The fixed foot of a six-axis robot arm holds the first joint's gearing and motor. Measure from the centre of the foot, x forward, z up.

- Foot: four M8 screws on a 135 mm square, driven with the arm in place; 6 mm pins at y ±70.
- Reducer, lowered in from above: 90 mm body, 110 mm flange seated at z 139, twelve M4 on 102 mm, and a 4 mm dowel at x −51.
- Shaft seal 120 × 12 mm, its top at z 181. The turning link, 188 mm across, starts at z 182.
- That link carries a buffer, 20 mm across, at 77 mm radius and down to z 170. With the joint at zero the buffer stands 143° from x, toward +y, and a 4 mm gauge pin goes down through the link into the base at x 0, y −77. It must be stopped just past ±170° with 178 N m.
- Belt drive, fitted from below: four M4 at x 58 and −62, y ±41, seat at z 65.
- Floor plate, 214 × 114 × 2 mm: six M4 at x −115, −35 and 35, y ±53, seat at z 5.
- Connector panel at x −150: six M4 at y 0 and ±48, z 30 and 154.
- Behind x −125 the room is 158 mm wide and 187 mm high.
- Tilting moment 330 N m. 1,000 a year.

The base is a box with gearing inside and openings on three sides. Milled from solid it would start as a 22 kg block, so at 1,000 a year it is gravity die cast in A356 round a sand core, then heat treated to T6, machined and painted. Walls are 5 mm, but the rear one is 7 and the reducer's well 3 at its foot. The floor is 10 mm. The deck thins from 8 to 5 mm behind the turning link, and is 4.5 under the stop's groove.

The core leaves through the reducer's hole, the rear window and a floor opening of 206 × 96 mm, which also admits the belt drive. The foot is 16 mm thick. Above each M8 hole a niche, 28 mm wide at the bottom, runs up to z 112, so that screw and key go in from the side.

The stop is a groove in the deck, 21 mm wide and 12 deep, midway between seal and outer wall. Its ends stop the buffer at ±170.5° and leave a land of 5.4 mm. The stop force is 178 / 0.077 = 2,310 N, which over 21 × 5.4 mm is 20 MPa in shear.

The part in CadQuery (millimetres):

```python
"""Base."""

import math
import cadquery as cq

RANGE = {"J1": (-170, 170)}
PITCH = {3: 0.5, 4: 0.7, 5: 0.8, 8: 1.25, 10: 1.0, 16: 1.5}
J1_SEAL_OD, J1_SEAL_WIDTH = 120, 12
DOWEL_DEPTH = {4: 6, 3: 4, 2: 4}
SIZE_25_OD, SIZE_25_PCD, SIZE_25_N, SIZE_25_M, SIZE_25_BODY, SIZE_25_PIN = 110, 102, 12, 4, 90, 4


def polar(r, degrees, about=(0, 0)):
    return about[0] + r * math.cos(math.radians(degrees)), about[1] + r * math.sin(math.radians(degrees))


def bolt_circle(d, n, about=(0, 0)):
    """n spots on a circle, half a step off the axes."""
    return [polar(d / 2, 360 * (k + 0.5) / n, about) for k in range(n)]


def grid(du, dv, about=(0, 0)):
    return [(about[0] + a * du / 2, about[1] + b * dv / 2) for a, b in ((1, 1), (-1, 1), (-1, -1), (1, -1))]


DRAFT = 2
WALL = 4.5
STOCK = 1.5
PRINT = 15
J1_STOP_R, J1_STOP_ANGLE, J1_STOP_SLEEVE_OD, J1_STOP_DEPTH = 77, 143, 20, 12  # at J1 a pin in a urethane sleeve runs in an arc groove
STOP_PLAY = 0.5
OVERRUN = 0.5
ZERO_PIN = 4
J1_ZERO = (0, -J1_STOP_R)
BASE_R, BASE_H, BASE_REAR, BASE_REAR_H, BASE_WALL, BASE_FLOOR, BASE_DECK = 94, 181, -150, 172, 5, 10, 8
BASE_PLAN = ((0, 0, BASE_R), (BASE_REAR + 13, 62, 13), (BASE_REAR + 13, -62, 13))
FOOT, FOOT_H, NICHE_W, NICHE_H, NICHE_Y = 162, 16, 28, 112, 56
FOOT_HOLES, FOOT_PINS = grid(135, 135), [(0, 70), (0, -70)]
FOOT_PIN_D = 6
J1_SEAT = 139
J1_PLATE_Z = 62
J1_PLATE_FEET = 3
J1_PLATE_SCREWS = [(58, 41), (-62, 41), (-62, -41), (58, -41)]
FLOOR_OPENING, BOTTOM_LAP, BOTTOM_SUNK = (-138, 68, -48, 48), 9, 5
BOTTOM_SCREWS = [(x, y) for x in (-115, -35, 35) for y in (53, -53)]
REAR_WINDOW = (-52, 52, 36, 148)
PANEL_SCREWS = [(y, z) for y in (-48, 0, 48) for z in (30, 154)]


def contour(plane, circles):
    """Draws a string taut round the circles (u, v, r) on a workplane."""
    normals = [
        math.atan2(vb - va, ub - ua) - math.acos((ra - rb) / math.hypot(ub - ua, vb - va))
        for (ua, va, ra), (ub, vb, rb) in zip(circles, circles[1:] + circles[:1])
    ]
    arcs = []
    for k, (u, v, r) in enumerate(circles):
        sweep = (normals[k] - normals[k - 1]) % math.tau
        arcs.append([(u + r * math.cos(t), v + r * math.sin(t)) for t in (normals[k - 1] + sweep * f for f in (0, 0.5, 1))])
    outline = plane.moveTo(*arcs[0][0])
    for a, b in zip(arcs, arcs[1:] + arcs[:1]):
        outline = outline.threePointArc(a[1], a[2]).lineTo(*b[0])
    return outline.close()


def side(y):
    """The workplane at y on which (u, v) is (x, z)."""
    return cq.Workplane("XZ", origin=(0, y, 0))


def across(circles, y0, y1):
    """Extrudes a side view from y0 to y1."""
    return contour(side(y1), circles).extrude(y1 - y0)


def drafted(circles, half):
    """A side view drawn out to both sides of the parting at y = 0, with draft."""
    return contour(side(0), circles).extrude(half, taper=DRAFT).mirror("XZ", union=True)


def block(x0, x1, y0, y1, z0, z1):
    return cq.Workplane("XY").box(x1 - x0, y1 - y0, z1 - z0, centered=False).translate((x0, y0, z0))


def window(u0, u1, v0, v1, r=6.5):
    """The corner circles of a rectangle with round corners."""
    return [(u, v, r) for u, v in grid(u1 - u0 - 2 * r, v1 - v0 - 2 * r, ((u0 + u1) / 2, (v0 + v1) / 2))]


def plan(z):
    return cq.Workplane("XY", origin=(0, 0, z))


def upright(circles, z0, z1):
    """Extrudes a plan view from z0 to z1."""
    return contour(plan(z0), circles).extrude(z1 - z0)


def on_z(z, spots=((0, 0),), way=1):
    """Places (x, y) on a face at z that looks up or down."""
    return [cq.Location((x, y, z), (0 if way > 0 else 180, 0, 0)) for x, y in spots]


def on_x(x, spots):
    """Places (y, z) on a face at x that looks outward."""
    return [cq.Location((x, y, z), (0, 90 if x > 0 else -90, 0)) for y, z in spots]


def boss(z, d, depth):
    """A cylinder about the J1 axis that reaches down from z."""
    return plan(z - depth).circle(d / 2).extrude(depth)


def turned(profile):
    """Revolves a profile of (diameter, z) about z."""
    return cq.Workplane("XZ").polyline([(d / 2, z) for d, z in profile]).close().revolve(360, (0, 0, 0), (0, 1, 0))


LEAD_IN = 0.5


def cut_holes(part, table):
    """Cuts a table of holes: name, kind, places, diameter, depth."""
    for _, kind, places, d, depth in table:
        mouth = [(d + 2 * LEAD_IN, 0), (d, -LEAD_IN)] if kind == "seat" else [(d, 0)]
        foot = [(0, -depth)]
        if kind == "tap":  # the tap drill goes two pitches deeper than the thread
            pitch = PITCH[d]
            core, deeper = round(d - pitch, 1), depth + 2 * pitch
            foot = [(core, -depth), (core, -deeper), (0, -deeper)]
        cutter = turned([(0, 0), *mouth, (d, -depth), *foot]).val()
        part = part.cut(cq.Compound.makeCompound([cutter.moved(place) for place in places]))
    return part


def base_skin(inset=0.0, stock=0.0):
    skin = upright([(u - stock * (u < 0), v, r - inset) for u, v, r in BASE_PLAN], -8, BASE_H + 20)
    skin = skin.intersect(
        turned([(0, -10), (360, -10), (360, BASE_REAR_H - inset), (2 * BASE_R - 28, BASE_H + 3 - inset), (0, BASE_H + 3 - inset)])
    )

    def on_rim(edge):
        """Whether an edge runs along the top of the outer wall."""
        return all(p.z > BASE_REAR_H - 10 and math.hypot(p.x, p.y) > BASE_R - 10 for p in (edge.startPoint(), edge.endPoint()))

    return skin.edges().filter(on_rim).fillet(4)


def stop_groove(z0, z1, stock=0.0):
    """The arc groove of the J1 stop, from z0 to z1."""
    r, middle = J1_STOP_R, J1_STOP_ANGLE
    half = J1_STOP_SLEEVE_OD / 2 + STOP_PLAY - stock
    past = OVERRUN - math.degrees(STOP_PLAY / r)
    start, end = (middle + limit + way * past for limit, way in zip(RANGE["J1"], (-1, 1)))
    return (
        plan(z0)
        .moveTo(*polar(r + half, start))
        .threePointArc(polar(r + half, middle), polar(r + half, end))
        .threePointArc(polar(half, end + 90, polar(r, end)), polar(r - half, end))
        .threePointArc(polar(r - half, middle), polar(r - half, start))
        .threePointArc(polar(half, start - 90, polar(r, start)), polar(r + half, start))
        .close()
        .extrude(z1 - z0)
    )


def nose_holes(mouth, seat):
    """The well for a hollow reducer and its lip seal."""
    return [
        ("lip seal seat", "seat", on_z(mouth), J1_SEAL_OD, J1_SEAL_WIDTH),
        ("reducer well", "sink", on_z(mouth - J1_SEAL_WIDTH), SIZE_25_PCD + 11, mouth - J1_SEAL_WIDTH - seat),
        ("reducer seat", "seat", on_z(seat), SIZE_25_BODY, 11),
        ("reducer screws", "tap", on_z(seat, bolt_circle(SIZE_25_PCD, SIZE_25_N)), SIZE_25_M, 2 * SIZE_25_M),
        ("reducer dowel", "ream", on_z(seat, [polar(SIZE_25_PCD / 2, 180)]), SIZE_25_PIN, DOWEL_DEPTH[SIZE_25_PIN]),
    ]


def stock_wedge(x0, x1, z0, z1, half):
    """The bounds of a casting with its machining stock, which grows toward the parting for draft."""
    more = 1 + half * math.tan(math.radians(DRAFT))
    return drafted(window(x0 - more, x1 + more, z0 - more, z1 + more, more + 0.5), half + 1)


def base_body():
    """The body that the die forms."""
    foot = upright(window(-FOOT / 2, FOOT / 2 + 5, -FOOT / 2, FOOT / 2, 16), -8, FOOT_H + 8)
    foot = foot.intersect(stock_wedge(-FOOT, FOOT / 2 - 3, -10, FOOT_H + 1, BASE_R))
    body = base_skin(stock=4.5).union(foot)
    body = body.intersect(stock_wedge(BASE_REAR + 1, BASE_R, 0, BASE_H + 10, BASE_R))
    for x in sorted({x for x, y in FOOT_HOLES}):
        niche = [(x, NICHE_H - 10, 10), (x - NICHE_W / 2 + 3, FOOT_H + 4, 3), (x + NICHE_W / 2 - 3, FOOT_H + 4, 3)]
        recess = contour(side(-NICHE_Y), niche).extrude(BASE_R - NICHE_Y, taper=-1.2)
        body = body.cut(recess).cut(recess.mirror("XZ"))
    return body


def base_core():
    """The sand core of the casting."""
    core = base_skin(BASE_WALL).intersect(block(BASE_REAR + 7, BASE_R, -BASE_R, BASE_R, BASE_FLOOR, BASE_H - BASE_DECK))
    for x, y in FOOT_HOLES:
        wall = window(x - NICHE_W / 2 - BASE_WALL, x + NICHE_W / 2 + BASE_WALL, -20, NICHE_H + BASE_WALL + 1, 15)
        core = core.cut(across(wall, *sorted((math.copysign(NICHE_Y - BASE_WALL, y), math.copysign(BASE_R, y)))))
    for x, y in J1_PLATE_SCREWS:
        lug = [(x, y, 6), (x, math.copysign(NICHE_Y, y), 7)]
        core = core.cut(upright(lug, J1_PLATE_Z + J1_PLATE_FEET - STOCK, J1_PLATE_Z + J1_PLATE_FEET + 8))
    core = core.cut(turned([(0, J1_SEAT - 10), (SIZE_25_OD + 6, J1_SEAT - 10), (J1_SEAL_OD + 12, BASE_H), (0, BASE_H)]))
    core = core.cut(boss(BASE_H, 2 * (BASE_R - 2), J1_STOP_DEPTH + WALL))  # the deck dips under the stop groove
    return (
        core.union(stop_groove(BASE_H - J1_STOP_DEPTH + STOCK, BASE_H + PRINT, STOCK))
        .union(boss(BASE_H + PRINT, SIZE_25_OD - 2, BASE_H + PRINT - J1_SEAT - STOCK))
        .union(boss(BASE_H + PRINT, 2 * BASE_R + 4, PRINT - STOCK))
        .union(boss(BASE_H, SIZE_25_BODY - 2 * STOCK, BASE_H / 2))
        .union(upright(window(*FLOOR_OPENING), -PRINT, BASE_FLOOR + 1))
        .union(contour(cq.Workplane("YZ", origin=(BASE_REAR - PRINT, 0, 0)), window(*REAR_WINDOW)).extrude(PRINT + 8))
    )


def bottom_outline(play=0.0):
    x0, x1, y0, y1 = FLOOR_OPENING
    return window(x0 - 4 - play, x1 + 4 + play, y0 - BOTTOM_LAP - play, y1 + BOTTOM_LAP + play, 12 + play)


def bolt_seat(x):
    return window(x - 12, x + 12, FOOT_H, FOOT_H + 12, 4.2)


def base_holes():
    return [
        *nose_holes(BASE_H, J1_SEAT),
        ("foot bolts", "drill", on_z(0, FOOT_HOLES, -1), 10, FOOT_H + 2),
        ("locating pins", "ream", on_z(0, FOOT_PINS, -1), FOOT_PIN_D, 6.5),
        ("bottom plate screws", "tap", on_z(BOTTOM_SUNK, BOTTOM_SCREWS, -1), 4, 7),
        ("drive plate seats", "sink", on_z(J1_PLATE_Z, J1_PLATE_SCREWS, -1), 13, J1_PLATE_FEET),
        ("drive plate screws", "tap", on_z(J1_PLATE_Z + J1_PLATE_FEET, J1_PLATE_SCREWS, -1), 4, 9.5),
        ("zero gauge", "ream", on_z(BASE_H - J1_STOP_DEPTH, [J1_ZERO]), ZERO_PIN, WALL + 1),
        ("rear panel screws", "tap", on_x(BASE_REAR, PANEL_SCREWS), 4, 8.5),
    ]


def make_base():
    base = base_body().cut(base_core())
    base = base.intersect(block(BASE_REAR, FOOT, -FOOT, FOOT, 0, BASE_H))  # foot, deck and rear are faced
    base = base.cut(upright(bottom_outline(0.5), 0, BOTTOM_SUNK))
    for x, y in FOOT_HOLES:
        base = base.cut(across(bolt_seat(x), *sorted((math.copysign(NICHE_Y + 2, y), math.copysign(BASE_R, y)))))
    base = base.cut(stop_groove(BASE_H - J1_STOP_DEPTH, BASE_H))
    return cut_holes(base, base_holes())


result = make_base()
```
